- Runs in a steel C rail of a car window lifter and carries the ball at an arm's end.
- Rail, inside: 16.6 mm wide and 7.6 mm high, corners of 1 mm, with a 10.6 mm gap between its lips.
- Ball: 10 mm, centred in the rail's height, cut flat 3.2 mm below centre, on a 6 mm neck that leaves through the gap. The ball turns freely and tilts 5°.
- Load: up to 310 N, across the rail.
- It is put on the ball by hand before the rail is fed over it, and must then never come off.
- No rattle on rough roads. Greased, -30 to 80 °C.
- Three in each product, 150,000 a year.

Acetal slides well on greased steel and springs enough for a snap fit, so one moulding does everything.

Two cheeks hold the ball. Their mouth is 8.4 mm across, so each must give 0.8 mm to let the ball in. Once in the rail, each has only 0.1 mm to the wall and can't open: the rail itself is the lock. The load goes from ball through cheek to wall, in plain compression.

A closed band, 1.2 x 1.8 mm, joins the cheeks and bows out at both ends. It carries four shoes, moulded to press 0.15 mm into the rail's walls and lips. They take up the play without making the cheeks tight.

The shoes have chamfered corners for feeding in. Small noses at the ends, 26 mm apart, meet the rail's stops. Pockets between the cheeks' ribs hold grease and keep the walls even. The sockets are open above and below in turn, so the mould pulls straight, without slides.

The part in CadQuery (millimetres):

```python
"""Slider. About the ball's centre. Two cheeks spring over the ball, and the rail's walls then lock them on it; two bows press four shoes into the rail."""

import cadquery as cq

RAIL_W = 19
RAIL_H = 10
RAIL_T = 1.2
RAIL_R = 1
SLIDER_L, SLIDER_PLAY, CHEEK_RIB, CHEEK_R, CHEEK_GAP, JAW_W, BARB = 26, 0.1, 1.4, 6.6, 5, 4.4, 0.8
BOW_W, BOW_H, SHOE_X, SHOE_W, PRELOAD = 1.2, 1.8, 10, 2.4, 0.15  # the shoes are drawn free, PRELOAD into the rail's walls and lips
BALL_D = 10

CHANNEL_W, CHANNEL_H = RAIL_W - 2 * RAIL_T, RAIL_H - 2 * RAIL_T
SOCKET_R, MOUTH_R, SHOE_Y = BALL_D / 2 + 0.02, BALL_D / 2 - BARB, (CHANNEL_W - SHOE_W) / 2 + PRELOAD
BOW_Y = SHOE_Y + BOW_W / 2

cheeks = (
    cq.Workplane()
    .box(5 * CHEEK_RIB, CHANNEL_W - 2 * SLIDER_PLAY, CHANNEL_H - 2 * SLIDER_PLAY)
    .edges("|X")
    .fillet(RAIL_R)
    .union(cq.Workplane().cylinder(CHANNEL_H - 2 * SLIDER_PLAY, CHEEK_R))
    .cut(cq.Workplane().box(SLIDER_L, CHEEK_GAP, CHANNEL_H))
)
# grease pockets between three ribs keep the walls even
pockets = cq.Workplane().rarray(2 * CHEEK_RIB, 2 * BOW_Y, 2, 2).box(CHEEK_RIB, 2 * BOW_W, CHANNEL_H)

outline = (
    cq.Workplane(origin=(0, 0, -BOW_H / 2))
    .moveTo(SHOE_X, -BOW_Y)
    .threePointArc((SLIDER_L / 2, 0), (SHOE_X, BOW_Y))
    .lineTo(-SHOE_X, BOW_Y)
    .threePointArc((-SLIDER_L / 2, 0), (-SHOE_X, -BOW_Y))
    .close()
)
bows = outline.extrude(BOW_H)
bows = bows.cut(outline.toPending().offset2D(-BOW_W, "intersection").extrude(BOW_H))

shoes = (
    cq.Workplane(origin=(0, 0, -BOW_H / 2))
    .rarray(2 * SHOE_X, 2 * SHOE_Y, 2, 2)
    .rect(SHOE_W, SHOE_W)
    .extrude((BOW_H + CHANNEL_H) / 2 + SLIDER_PLAY + PRELOAD)
    .edges("|Z")
    .chamfer(0.4)  # lead-in
    .faces(">Z")
    .edges()
    .chamfer(0.6 * RAIL_R)
)
# noses that meet the rail's stops
noses = (
    cq.Workplane(origin=(0, 0, (BOW_H - CHANNEL_H) / 2))
    .rarray(SLIDER_L - BOW_H, 1, 2, 1)
    .box(BOW_H, SHOE_W, CHANNEL_H / 2, centered=(True, True, False))
)

lead_in = cq.Workplane(obj=cq.Solid.makeCone(MOUTH_R, MOUTH_R + 0.5, 0.5, cq.Vector(0, 0, CHANNEL_H / 2 - 0.5)))

# open below the jaws, and above the seats beside them
jaws = cq.Workplane().box(JAW_W, CHANNEL_W, 3 * RAIL_H)
below = cq.Workplane().circle(SOCKET_R).extrude(-RAIL_H).intersect(jaws)
above = cq.Workplane().circle(SOCKET_R).extrude(RAIL_H).cut(jaws)

result = (
    cheeks.cut(pockets)
    .union(bows)
    .union(shoes)
    .union(noses)
    .cut(cq.Workplane().sphere(SOCKET_R))
    .cut(cq.Workplane().cylinder(RAIL_H, MOUTH_R))
    .cut(lead_in)
    .cut(below)
    .cut(above)
)
```
